A robot's rear deck cover, 2 mm aluminium, closes an opening in the hull and comes off whenever the battery is changed. We need the seal under it, against rain and splashes.

The hull's rim is a flat steel frame, 485 × 236 mm outside and 20 wide. With the datum at the frame's front edge and on its centre line, M5 screws sit at 10, 126, 242, 358 and 474 mm, 109 to either side, plus one on the centre line at 10 and at 474. The closed gap between rim and cover must be 1.6 mm, held by a steel washer, 12 mm across and 1.6 thick, round each screw. The welded rim isn't perfectly flat. Nothing may reach into the opening, because the battery and electronics pass through it. We need 20 a year plus spares.

An uneven rim and a thin cover call for something soft: solid rubber would bow the cover between screws that are 116 mm apart. I choose closed-cell foam, which yields easily and doesn't soak up water.

The sheet is 2.4 mm thick. Closed to 1.6 mm it is squeezed by a third, so it can follow dips in the rim and still press. The washers stop the squeeze there, however hard the screws are pulled.

The frame copies the rim, 20 mm wide all round, and so leaves the opening free. Its twelve holes are 12.2 mm, to drop over the 12 mm washers and hold them in place while the cover goes on. At the narrowest spot 2.9 mm of foam remains beside a hole. It is cut in one piece from sheet, with no joints at the corners to leak.

The model, in build123d:

```python
"""Deck gasket. x runs rearward, and its zero lies 100 mm behind the frame's front edge."""

from build123d import *

def grid(xs, ys):
    return [(x, y) for x in xs for y in ys]


HULL_Y = 118
STEP_X = -100
REAR_X = 385
REAR_RIM_W = 20
GASKET_T = 2.4
GASKET_STOP = 12.2
DECK_SCREWS = grid((-90, 26, 142, 258, 374), (-109, 109)) + grid((-90, 374), (0,))


def holes(diameter, places):
    with Locations(*places):
        Hole(diameter / 2)


start = STEP_X
end = REAR_X
width = REAR_RIM_W
thickness = GASKET_T
hole = GASKET_STOP
places = DECK_SCREWS

with BuildPart() as frame:
    with BuildSketch():
        with Locations(((start + end) / 2, 0)):
            RectangleRounded(end - start, 2 * HULL_Y, 1)
            RectangleRounded(end - start - 2 * width, 2 * (HULL_Y - width), 5, mode=Mode.SUBTRACT)
    extrude(amount=thickness)
    holes(hole, places)

result = frame.part
```
